At a robot's shoulder, the bottom of a deep round recess holds 16 screw heads, and a bundle of cables comes out of a hole in its middle. This cap hides and shields both. One per robot, 150 a year.

Measure from the recess floor, on the joint's axis. The recess is 148 mm across, and widens on one side (call it +x), where the cables leave. The M12 heads stand 12 mm high on a 118 mm circle. The central hole is 44 mm across. The cables bend over toward +x and rise to 45 mm above the floor. Two M4 threads are in the floor at x = 0, y = ±42.

The cap turns with the arm and carries nothing but a stray hand. It should match the painted arm, and come off with one key when a cable is changed.

The cap has to float above the cables, yet its only fixings are down on the floor. So I make it a 3 mm lid, 142 mm across, on two hollow legs. Its underside is 46 mm up, 1 mm above the cables. The whole cap is 49 high, with a 3 mm gap to the round part of the recess.

The underside is flat out to the rim, so that the 1 mm gap holds everywhere. A lip there of only 1 mm would come down to 45 mm, the height at which the cables pass out on the +x side: it would have no gap, and could chafe them.

Each leg is 13 mm across, with an 8 mm well down to a 3 mm foot. Short M4 screws then clamp plastic of only 3 mm, and a long key reaches them from above. The legs stand beside the cables' path and clear the M12 heads.

A mould for a lid with two deep, narrow wells would not pay back at 150 a year. Printed in PA12 powder, the cap needs no tool, no draft and no supports. It is tough enough for a knock, and takes the arm's paint.

The model, in build123d:

```python
"""Shoulder cap."""

import math
from typing import NamedTuple
from build123d import *

class Holes(NamedTuple):
    """Like holes that go in from a face: plain, pointed, reamed or tapped, with a counterbore (d, depth) or a countersink (d)."""
    face: Plane
    points: list
    d: float
    depth: float
    kind: str = "plain"
    through: bool = False
    counterbore: tuple = ()
    countersink: float = 0


class Reducer(NamedTuple):
    """A hollow reducer unit. Its flange stands on z = 0 and its output looks up; sizes in pairs are (diameter, length), bolt circles (diameter, count, thread).
    The output has a socket for the cable tube, grip deep, and a dowel hole (diameter, radius)."""
    flange: tuple
    rear: tuple
    front: tuple
    output: tuple
    case_bolts: tuple
    output_bolts: tuple
    hub: float
    bore: float
    tube: float
    grip: float
    dowel: tuple = ()

    @property
    def face(self):
        return self.flange[1] + self.front[1] + self.output[1]


def grid(xs, ys):
    return [(x, y) for x in xs for y in ys]


def both(size, middle=0):
    return middle - size, middle + size


def facing(way, x=0, y=0, z=0):
    """The plane through a point that looks along an axis. Its own x and y are: X, Y on +Z; X, Z on -Y; Y, Z on +X; the opposite ways turn its y over."""
    normal = Vector(*(float(way[0] + "1") * (way[1] == axis) for axis in "XYZ"))
    return Plane((x, y, z), (0, 1, 0) if way[1] == "X" else (1, 0, 0), normal)


PITCH = {3: 0.5, 4: 0.7, 5: 0.8, 6: 1, 8: 1.25, 10: 1.5, 12: 1.75, 16: 2, 18: 1}
CLEAR = {3: 3.4, 4: 4.5, 5: 5.5, 6: 6.6, 8: 9, 10: 11, 12: 13.5, 16: 17.5}
UP = (Align.CENTER, Align.CENTER, Align.MIN)
DOWN = (Align.CENTER, Align.CENTER, Align.MAX)
ARM_LENGTH = 835
RECESSES = [((0, 0, 148), (76, 0, 112)), ((ARM_LENGTH, 0, 114), (ARM_LENGTH - 55, 0, 90))]
J2_GEAR = Reducer(flange=(238, 24), rear=(190, 42), front=(190, 16), output=(160, 8), case_bolts=(216, 12, 10), output_bolts=(118, 16, 12), hub=56, bore=37, tube=35, grip=24, dowel=(10, 42))
J3_GEAR = Reducer(flange=(180, 20), rear=(146, 34), front=(146, 12), output=(116, 8), case_bolts=(164, 12, 8), output_bolts=(84, 8, 10), hub=56, bore=37, tube=35, grip=20, dowel=(10, 42))
WEB_Y = (-110, -104)
HUBS = list(zip((0, ARM_LENGTH), (J2_GEAR, J3_GEAR), WEB_Y, (138, 104), (6, 4)))  # place, reducer, floor, its diameter, depth of the pilot
CAP_THREADS = [Holes(facing("-Y", x, floor), grid([0], both(gear.dowel[1])), 4, 8.5, "tapped") for x, gear, floor, d, pilot in HUBS]
CAP_HEIGHT = 49
CAP_T = 3
CAP_WELL = (13, 8)


def turned(profile, face=Plane.XY, mode=Mode.ADD):
    """Revolves a profile of (diameter, height) about the face's normal; a third number rounds that corner."""
    with BuildSketch(Plane(face.origin, face.x_dir, -face.y_dir)) as half:
        outline([(p[0] / 2, *p[1:]) for p in profile])
    revolve(half.sketch, Axis(face.origin, face.z_dir), mode=mode)


def outline(corners, mode=Mode.ADD):
    """Adds a polygon of (x, y) or (x, y, radius) to the sketch being built."""
    if sum(a[0] * b[1] - a[1] * b[0] for a, b in zip(corners, [*corners[1:], corners[0]])) < 0:
        corners = corners[::-1]
    turns = []
    for before, corner, after in zip([corners[-1], *corners], corners, [*corners[1:], corners[0]]):
        at, radius = Vector(*corner[:2]), corner[2] if len(corner) == 3 else 0
        a, b = ((Vector(*other[:2]) - at).normalized() for other in (before, after))
        half = math.radians(a.get_angle(b)) / 2
        turns.append([at + a * radius / math.tan(half), at + (a + b).normalized() * (radius / math.sin(half) - radius), at + b * radius / math.tan(half)] if radius else [at])
    edges = []
    for turn, following in zip(turns, [*turns[1:], turns[0]]):
        edges += [Edge.make_three_point_arc(*turn)] if len(turn) == 3 else []
        edges += [Edge.make_line(turn[-1], following[0])] if (turn[-1] - following[0]).length > 1e-6 else []
    add(Face(Wire(edges)), mode=mode)


def tap_drill(d):
    return round((d - PITCH[d]) * 20) / 20


def drilled_depth(holes):
    return holes.depth + 3 * PITCH[holes.d] if holes.kind == "tapped" and not holes.through else holes.depth


def drill(*patterns):
    for holes in patterns:
        with Locations(holes.face), Locations(*holes.points):
            Cylinder(holes.d / 2, holes.depth, align=DOWN, mode=Mode.SUBTRACT)
            if drilled_depth(holes) > holes.depth:
                Cylinder(tap_drill(holes.d) / 2, drilled_depth(holes), align=DOWN, mode=Mode.SUBTRACT)
            if holes.kind == "pointed":
                with Locations((0, 0, -holes.depth)):
                    Cone(0, holes.d / 2, 0.3 * holes.d, align=DOWN, mode=Mode.SUBTRACT)
            if holes.counterbore:
                Cylinder(holes.counterbore[0] / 2, holes.counterbore[1], align=DOWN, mode=Mode.SUBTRACT)
            if holes.countersink:
                Cone(0, holes.countersink / 2, holes.countersink / 2, align=DOWN, mode=Mode.SUBTRACT)


d = RECESSES[0][0][2] - 6
wells = CAP_THREADS[0].points
boss = None

under = CAP_HEIGHT - CAP_T  # flat out to the rim, 1 above the cables
crown = [(0, CAP_HEIGHT), (0, under)]
if boss:
    top, inner = CAP_HEIGHT + boss[1], boss[0] - 2 * CAP_T
    crown = [(boss[0], CAP_HEIGHT, 2), (boss[0], top, 8), (0, top), (0, top - CAP_T), (inner, top - CAP_T, 5), (inner, under)]
with BuildPart() as cap:
    turned([(d, under), (d, CAP_HEIGHT, 2), *crown])
    with Locations(*wells):
        Cylinder(CAP_WELL[0] / 2, under, align=UP)
    drill(Holes(facing("+Z", z=CAP_HEIGHT), wells, CLEAR[4], CAP_HEIGHT, counterbore=(CAP_WELL[1], under)))

result = cap.part
```
